Dust comes up through a slot in a crawler's floor and must leave astern through its rear wall. Design the passage between them; 200 a year.

Datum: centreline x 0, y astern, z up from the duct floor. The slot is 70 mm across and 22 mm long, centred at y 67. The passage stands on a gasket at z 13.3. M3 screws come up through the floor at x ±39, y 54 and 80.

The rear wall is 12 mm thick, from y 111 to 123, with a 41.4 mm bore at z 66. A hose spigot of 33 mm bore enters that bore from behind and reaches forward to y 120. The joint in the bore must be airtight and must allow for small errors between floor and wall. A circuit board lies above, its underside at z 90. Dust must not settle on the way.

The passage turns from a wide, flat inlet facing down to a round outlet facing astern. Printing it in PA12 powder gives that shape in one piece without a mould.

The inside runs through ellipses from 70 × 22 mm to a 33 mm circle. The area falls steadily, from about 1,210 to 855 mm², so the air never slows and drops its dust. The wall is 2.5 mm on the axes of the ellipses, and thins to about 2.2 mm between them just above the flange, where they are flattest.

The foot is a flange of 86 × 36 mm, 6 mm thick, with four 4 mm holes for heat-set M3 inserts, since threads cut in nylon would wear.

The outlet's nose is 40.8 mm across, which leaves 0.3 mm all round in the bore for errors of position. A 38 × 2 mm O-ring in a groove 38.2 mm across seals it, squeezed from 2 to 1.6 mm. The nose ends at y 119, 1 mm short of the spigot.

The part in build123d (millimetres):

```python
"""Suction duct."""

import math
from build123d import *

ASTERN = (0, 1, 0)
RIGHT = (1, 0, 0)
ON_BASE = (Align.CENTER, Align.CENTER, Align.MIN)
deck_z = 12.5
gasket_t, gasket_squeeze = 1, 0.2  # silicone on the floor
sill_z = deck_z + gasket_t - gasket_squeeze
inlet_y, inlet_size = 67, (70, 22)
duct_d, duct_bore, duct_end, duct_flange = 38, 33, 119, (86, 36, 6)
duct_nose = (40.8, 11)
duct_ring_y = 115.5
duct_groove = (38.2, 2.7)
duct_screws = [(x, inlet_y + y) for x in (-39, 39) for y in (-13, 13)]
spigot_z = 66


def polar(r, angle, about=(0, 0)):
    return (about[0] + r * math.cos(math.radians(angle)), about[1] + r * math.sin(math.radians(angle)))


def on(point, way, ref=None):
    """A place at point whose z runs along way."""
    return Location(Plane(point, x_dir=ref, z_dir=way))


def chamfered(profile):
    """(diameter, z) points of a turned profile; a third number is the corner's chamfer."""
    points, corners = [], [Vector(p[0] / 2, p[1]) for p in profile]
    for k, p in enumerate(profile):
        near = [corners[k] + (corners[j % len(profile)] - corners[k]).normalized() * p[2] for j in (k - 1, k + 1)] if len(p) > 2 else [corners[k]]
        points += [(round(2 * v.X, 4), round(v.Y, 4)) for v in near]
    return points


def half_section(profile):
    """The half section of a turned piece, ready to revolve about z."""
    return Face(Wire.make_polygon([(d / 2, 0, z) for d, z in chamfered(profile)]))


def turned(profile):
    with BuildPart() as part:
        revolve(half_section(profile), Axis.Z)
    return part.part


duct_rows = [(inlet_y, sill_z, 0, *inlet_size), (inlet_y, 24, 0, 64, 22), (69, 42, 20, 50, 25), (78, 58, 50, 38, 30), (93, 65, 80, duct_bore, duct_bore), (106, spigot_z, 90, duct_bore, duct_bore)]
groove_from, groove_to = (duct_ring_y + s * duct_groove[1] / 2 for s in (-1, 1))
duct_nose_profile = [(duct_d - 1, duct_end - duct_nose[1]), (duct_nose[0], duct_end - duct_nose[1], 1), (duct_nose[0], groove_from), (duct_groove[0], groove_from),
                     (duct_groove[0], groove_to), (duct_nose[0], groove_to), (duct_nose[0], duct_end, 0.6), (duct_d - 1, duct_end)]


def duct_footprint():
    with BuildSketch() as footprint:
        with Locations((0, inlet_y)):
            RectangleRounded(*duct_flange[:2], 4)
        with Locations(*duct_screws):
            Circle(2, mode=Mode.SUBTRACT)  # M3 heat-set inserts
    return footprint.sketch


wall = duct_d - duct_bore
with BuildPart() as duct:
    for grow, mode in ((wall, Mode.ADD), (0, Mode.SUBTRACT)):
        for y, z, tilt, width, depth in duct_rows:
            with BuildSketch(Plane((0, y, z), x_dir=RIGHT, z_dir=(0, *polar(1, 90 - tilt)))):
                Ellipse((width + grow) / 2, (depth + grow) / 2)
        loft(mode=mode)
        with Locations(on((0, duct_rows[-1][0], spigot_z), ASTERN, RIGHT)):
            Cylinder((duct_bore + grow) / 2, duct_end - duct_rows[-1][0], align=ON_BASE, mode=mode)
        if grow:
            extrude(Plane.XY.offset(sill_z) * duct_footprint(), duct_flange[2])
            with Locations(on((0, 0, spigot_z), ASTERN, RIGHT)):
                add(turned(duct_nose_profile))

result = duct.part
```
